Inside a sealed camera head, a small servo tilts the camera and needs a mount in a round well of 66 mm diameter. From the well's floor and axis: the servo's body, 15 x 8.6 x 20 mm, is centred 34.5 mm up, and its ears rest on a plane 17 mm to one side with screws 21 and 48 mm up; the floor has M3 threads at -18/8 and 6/20 mm (toward the ears' side/toward the head's top). A dome closes the well, with an inside radius of 29 mm about a point 42 mm up the axis, and leads must reach an opening in the well's lower side. The servo stalls at 0.08 N m.

The load is tiny: 0.08 N m over ears 27 mm apart puts 3 N on each screw. Fit decides everything, so this is a PA12 powder print, with foot and upright in one piece.

The foot is a 4 mm disc of 65.2 mm diameter, which centres itself in the well with 0.4 mm all round. Its lower side is cut off flat 18 mm below the axis, where the leads pass down. Two 3.4 mm holes take the floor's screws, which are reached from the front.

A 6 mm upright stands at the ears' plane. It tapers from 28 mm wide at the foot to 14 mm at its end, which keeps its corners 3 mm inside the dome. A window of 9.1 x 20.5 mm lets the servo's body through with 0.5 mm of play. The ears are held by self-tapping screws in 1.7 mm holes, as the plastic is thick enough to need no inserts.

CAD program (build123d, mm):

```python
"""Servo holder. Its origin is on the well's axis, 46 mm from the floor; x points to the ears' side, y to the head's top and z out of the well."""

import math
from collections import namedtuple
from build123d import *

WELL_D = 66
WELL_DEEP = 46
SERVO_X = 13
SERVO_EARS = (2, -25)
HOLDER_SCREWS = ((-18, 8), (6, 20))
CLEAR = {2: 2.4, 3: 3.4, 4: 4.5, 5: 5.5, 6: 6.6, 8: 9, 10: 11}
LEFT = (1, 0, 0)
Drilling = namedtuple("Drilling", "at along d depth pitch blind reamed")


def drilled(points, along, d, depth, blind=False, reamed=False):
    return [Drilling(tuple(at), tuple(along), d, depth, 0, blind, reamed) for at in points]


def core_d(hole):
    return round(hole.d - hole.pitch + 0.01, 1)


def facing(at, along, across=None):
    """A place whose z points along the given way."""
    return Location(Plane(at, x_dir=across, z_dir=along))


def broken(points):
    """The corners of a turned section; a third number chamfers that corner."""
    corners = []
    for before, point, after in zip([points[-1], *points], points, [*points[1:], points[0]]):
        for other in (before, after) if len(point) > 2 else (None,):
            share = point[2] / math.dist(point[:2], other[:2]) if other else 0
            corners.append(tuple(point[i] + (other[i] - point[i]) * share if other else point[i] for i in (0, 1)))
    return corners


def half_section(points):
    """A turned section of (radius, z) corners, to revolve about z."""
    return Face(Wire.make_polygon([(r, 0, z) for r, z in broken(points)]))


def outline(points, plane=Plane.XY):
    """A flat face through the corners; a third number rounds that corner."""
    face = Face(Wire.make_polygon([p[:2] for p in points]))
    for x, y, radius in (p for p in points if len(p) > 2):
        face = face.fillet_2d(radius, [face.vertices().sort_by_distance((x, y, 0))[0]])
    return plane.from_local_coords(face if face.normal_at().Z > 0 else -face)


def drill(holes):
    """Cuts the holes. A blind one ends in the drill's point, three pitches past its thread."""
    tools = []
    for hole in holes:
        r, steps = hole.d / 2, [(0, 0), (hole.d / 2, 0), (hole.d / 2, hole.depth)]
        if hole.blind and hole.pitch:
            r = core_d(hole) / 2
            steps += [(r, hole.depth), (r, hole.depth + 3 * hole.pitch)]
        steps.append((0, steps[-1][1] + 0.6 * r * hole.blind))
        tools.append(Solid.revolve(half_section(steps), 360, Axis.Z).moved(facing(hole.at, hole.along)))
    for size in sorted({(h.d, h.along) for h in holes}):
        add([tool for tool, h in zip(tools, holes) if (h.d, h.along) == size], mode=Mode.SUBTRACT)


SERVO_BODY, SERVO_MID, EAR_X = (15, 8.6, 20), sum(SERVO_EARS) / 2, SERVO_X + 4

with BuildPart() as holder:
    with BuildSketch(Plane.XY.offset(-WELL_DEEP)):
        Circle(WELL_D / 2 - 0.4)
        with Locations((0, -WELL_D / 2)):
            Rectangle(WELL_D, 30, mode=Mode.SUBTRACT)  # the leads pass down to the opening in the well's lower side
        with Locations(*HOLDER_SCREWS):
            Circle(CLEAR[3] / 2, mode=Mode.SUBTRACT)
    extrude(amount=4)
    extrude(outline([(-14, -WELL_DEEP + 2), (14, -WELL_DEEP + 2), (7, SERVO_EARS[0] + 3.5, 2), (-7, SERVO_EARS[0] + 3.5, 2)], Plane.YZ.offset(EAR_X)), 6)
    with Locations((EAR_X, 0, SERVO_MID)):
        Box(20, SERVO_BODY[1] + 0.5, SERVO_BODY[2] + 0.5, mode=Mode.SUBTRACT)
    drill(drilled([(EAR_X, 0, z) for z in SERVO_EARS], LEFT, 1.7, 6))

result = holder.part
```
